- Carries both hip roll drives of a running robot and ties them to the pelvis's top block.
- Datum: midway between the two roll axes, on the drives' mounting face; x sideways, z up.
- Drives: axes at x ±72, bodies 136 mm across, mounted from behind. Each has a 96 mm spigot, eight M5 threads on a 118 mm circle at 22.5° + 45° steps, and two 6 mm dowels level with its axis, standing 6 mm forward.
- Each drive turns a bracket that starts 8 mm ahead of the mounting face. Nothing fixed may touch it.
- Top block, in front of the wall: M5 threads at x ±12, ±28, ±98, z 68; 5 mm dowels at x ±52, z 72, standing 6 mm back into the wall. The torso rests at z 78.
- Load at each drive: 300 N m about its axis, and 2.5 kN vertically.
- 30 a year.

The turning brackets leave 8 mm, so the wall is 7 mm thick and clears them by 1 mm. The drive screws' heads sink 3 mm into its front for the same reason.

Both drive seats and the dowel holes are milled in one set-up, which keeps the roll axes parallel and 144 mm apart. The outline follows the drives with 68 mm radii and is cut away between them below. The web left at the middle is still 120 mm high.

The two upper dowels are 104 mm apart. One leg's torque and its offset load give (300 + 2,500 × 0.072) / 0.104 = 4.6 kN, plus 1.25 kN of direct load. If the screws' friction held nothing, the worse hole would see 5.9 kN on the 5 × 6 mm that its dowel fills: 196 MPa, comfortable for 7075.

CAD program (FreeCAD, mm):

```python
"""Pelvis rear wall. y = 0 lies 71 mm ahead of the datum, and forward is -y."""

import math
import FreeCAD as App
import Part
from FreeCAD import Vector

HIP_X = 72  # roll and yaw axes from the middle
LEFT, RIGHT = 1, -1
SLIP = 0.04
PIN_SLIP = 0.02
DOWEL_PLAY = 0.03
CLEARANCE = {5: 5.5}
BUTTON_SINK = {5: (10.5, 3)}  # counterbore across, deep

LEG = dict(d=136, spigot=(96, 2), proud=8, mount=(118, 5, 8), pin=(6, 32, 6, 90))
PELVIS_TOP = 78
PELVIS_HALF = 105
ROLL_FACE = 71  # y of the roll drives' mounting face
WALL_SCREWS = [(x, 68) for x in (-98, -28, -12, 12, 28, 98)]
WALL_DOWELS = [(x, 72) for x in (-52, 52)]
FORWARD, BACK = Vector(0, -1, 0), Vector(0, 1, 0)


def polar(r, angle, centre=(0, 0)):
    return centre[0] + r * math.cos(math.radians(angle)), centre[1] + r * math.sin(math.radians(angle))


def bolt_circle(d, count, start=None, centre=(0, 0)):
    start = 180 / count if start is None else start
    return [polar(d / 2, start + 360 * k / count, centre) for k in range(count)]


def belt(y, *wheels):
    """The face, at a level y, of a belt laid anticlockwise round circles (x, z, r); a negative r bends it inward."""
    def at(p):
        return Vector(p[0], y, p[1])

    wheels = list(wheels)
    runs = []
    for (u0, v0, r0), (u1, v1, r1) in zip(wheels, wheels[1:] + wheels[:1]):
        way = math.degrees(math.atan2(v1 - v0, u1 - u0) - math.acos((r0 - r1) / math.hypot(u1 - u0, v1 - v0)))
        runs.append((polar(r0, way, (u0, v0)), polar(r1, way, (u1, v1)), way))
    edges = []
    for (u, v, r), before, after in zip(wheels, runs[-1:] + runs, runs):
        wrap = (after[2] - before[2]) % 360 - (360 if r < 0 else 0)
        middle = polar(r, before[2] + wrap / 2, (u, v))
        edges.append(Part.Arc(at(before[1]), at(middle), at(after[0])).toShape())
        edges.append(Part.LineSegment(at(after[0]), at(after[1])).toShape())
    return Part.Face(Part.Wire(edges))


def drill(y, way, points, d, depth, sink=None):
    """Tools for holes at points (x, z), from a face at y: plain, or counterbored by sink (across, deep)."""
    tools = []
    for x, z in points:
        mouth = Vector(x, y, z)
        tools.append(Part.makeCylinder(d / 2, depth, mouth, way))
        if sink:
            tools.append(Part.makeCylinder(sink[0] / 2, sink[1], mouth, way))
    return tools


def seat_wall(m):
    return m["proud"] - 1


REAR_WALL = ROLL_FACE - seat_wall(LEG)


def drive_seat(m, side):
    """In a link's wall: the bore for a module's spigot, its two dowels and its sunk screws."""
    centre = (side * HIP_X, 0)
    across, screw, count = m["mount"]
    pins = bolt_circle(across, 2, m["pin"][3] - 90, centre)  # the module's x looks down
    return (drill(ROLL_FACE, FORWARD, [centre], m["spigot"][0] + SLIP, seat_wall(m))
            + drill(ROLL_FACE, FORWARD, pins, m["pin"][0] + DOWEL_PLAY, seat_wall(m))
            + drill(REAR_WALL, BACK, bolt_circle(across, count, centre=centre), CLEARANCE[screw], seat_wall(m), sink=BUTTON_SINK[screw]))


def make_pelvis_rear_wall():
    r = LEG["d"] / 2
    outline = belt(REAR_WALL, (-PELVIS_HALF + 4, PELVIS_TOP - 4, 4), (-HIP_X, 0, r), (0, -56, -14), (HIP_X, 0, r), (PELVIS_HALF - 4, PELVIS_TOP - 4, 4))
    wall = outline.extrude(BACK * seat_wall(LEG))
    holes = []
    for side in (LEFT, RIGHT):
        holes += drive_seat(LEG, side)
    holes += drill(ROLL_FACE, FORWARD, WALL_SCREWS, CLEARANCE[5], seat_wall(LEG), sink=BUTTON_SINK[5])
    holes += drill(ROLL_FACE, FORWARD, WALL_DOWELS, 5 + PIN_SLIP, seat_wall(LEG))
    return wall.cut(holes).removeSplitter()


result = make_pelvis_rear_wall()
Part.show(result)
```
